Between the core of a car door lock and its housing sits a sleeve. Normally it stands still; when the lock is forced, it must spin with the core.

Sizes are in mm, x along the axis from the lever's outer face, z up:

- Core: 13 across, turning inside.
- Eight locking plates, 6 wide, centred on z 0. With the key out they stand out to radius 7.8 on both y sides, and pass up to 3 N m.
- Housing: bore 17.8 at a lip at x 14.4, widening by 0.6° a side. A drain through its underside, 8 wide, runs from x 32.3 to 34.3.
- Core's head: closes the front at x 34.3. A lug on it, 32° wide and 1.2 long, points down, reaches radius 8.9 and must swing 52° each way before it turns the sleeve.
- Catch below: nose 0.8 wide at radius 7.3, flanks 45° from the vertical, to x 21.3. It must be pushed out by the sleeve's turning.
- Greased; water may enter. 200,000 a year.

The outside can follow the housing's tapered bore, but the locking edges inside must be straight and sharp over the whole length. So the sleeve is die cast in zinc and tumbled, and one push of a broach then finishes the bore and both channels.

The bore is 13.15 mm. The channels are 6.5 mm wide, which leaves the plates 0.25 mm a side, and reach radius 7.85, where the plates come to rest. Behind them the wall is still 0.95 mm at the thin end.

The outside is 17.6 mm at the lip and drafted 0.6° like the housing, so the play stays at 0.1 mm all along.

The notch copies the catch's nose: 0.8 mm flat with 45° flanks that cam the catch out 1.5 mm. About 0.7 mm of wall remains under it.

In the front face, a gap of 2 × (52 + 16) = 136° gives the lug its free swing. It also lets water out.

The model, in CadQuery:

```python
"""Sleeve."""

from math import cos, radians, sin, tan
import cadquery as cq

CORE_DRAFT = 0.6
PLAY = 0.1
SWING = 45  # of the lever, each way
LIP_X = 14.4
BORE_R = 8.9
CHAMBER_X = 21.5
CORE_R = 6.5
HEAD_X = 34.3
HEAD_R = 9
THROW = 1.3
SLEEVE_BORE, CHANNEL_W = 13.15, 6.5
LIFT, DETENT_FLAT, DETENT_FLANK = 1.5, 0.8, 45
LUG_L, LUG_ANGLE, LOST_MOTION = 1.2, 16, SWING + 7
SLEEVE_R, SLEEVE_L = BORE_R - PLAY, HEAD_X - LIP_X
CHANNEL_R = CORE_R + THROW + PLAY / 2
DETENT_Z = SLEEVE_R - LIFT


def slope(angle):
    return tan(radians(angle))


def across(x):
    """A plane square to the lock's axis; a sketch on it has y to the right and z upward."""
    return cq.Workplane("YZ", origin=(x, 0, 0))


def sector(plane, inner, outer, start, end):
    """A part of a ring between two angles."""

    def at(r, angle):
        return r * cos(radians(angle)), r * sin(radians(angle))

    middle = (start + end) / 2
    return (
        plane.moveTo(*at(inner, start))
        .lineTo(*at(outer, start))
        .threePointArc(at(outer, middle), at(outer, end))
        .lineTo(*at(inner, end))
        .threePointArc(at(inner, middle), at(inner, start))
        .close()
    )


def wedge(plane, tip, flat, flank, base):
    """A blunt tooth under the axis that points at it, from the radius tip to the radius base."""
    half = flat / 2 + (base - tip) * slope(flank)
    return plane.polyline(
        [(flat / 2, -tip), (-flat / 2, -tip), (-half, -base), (half, -base)]
    ).close()


def sleeve_bore():
    """The bore with its two locking channels."""
    channels = (
        across(LIP_X)
        .rect(3 * CORE_R, CHANNEL_W)
        .extrude(SLEEVE_L)
        .intersect(across(LIP_X).circle(CHANNEL_R).extrude(SLEEVE_L))
    )
    return channels.union(across(LIP_X).circle(SLEEVE_BORE / 2).extrude(SLEEVE_L))


# drafted outside like the housing's bore
sleeve = across(LIP_X).circle(SLEEVE_R).extrude(SLEEVE_L, taper=-CORE_DRAFT)
sleeve = sleeve.cut(sleeve_bore())

# notch for the catch
notch = wedge(across(CHAMBER_X), DETENT_Z, DETENT_FLAT, DETENT_FLANK, SLEEVE_R + 1)
sleeve = sleeve.cut(notch.extrude(LIP_X - CHAMBER_X))

# the reset lug swings in this gap, and water leaves by it
gap = sector(
    across(HEAD_X),
    1,
    HEAD_R + 1,
    -90 - LOST_MOTION - LUG_ANGLE,
    -90 + LOST_MOTION + LUG_ANGLE,
)
sleeve = sleeve.cut(gap.extrude(-LUG_L - PLAY))

result = sleeve
```
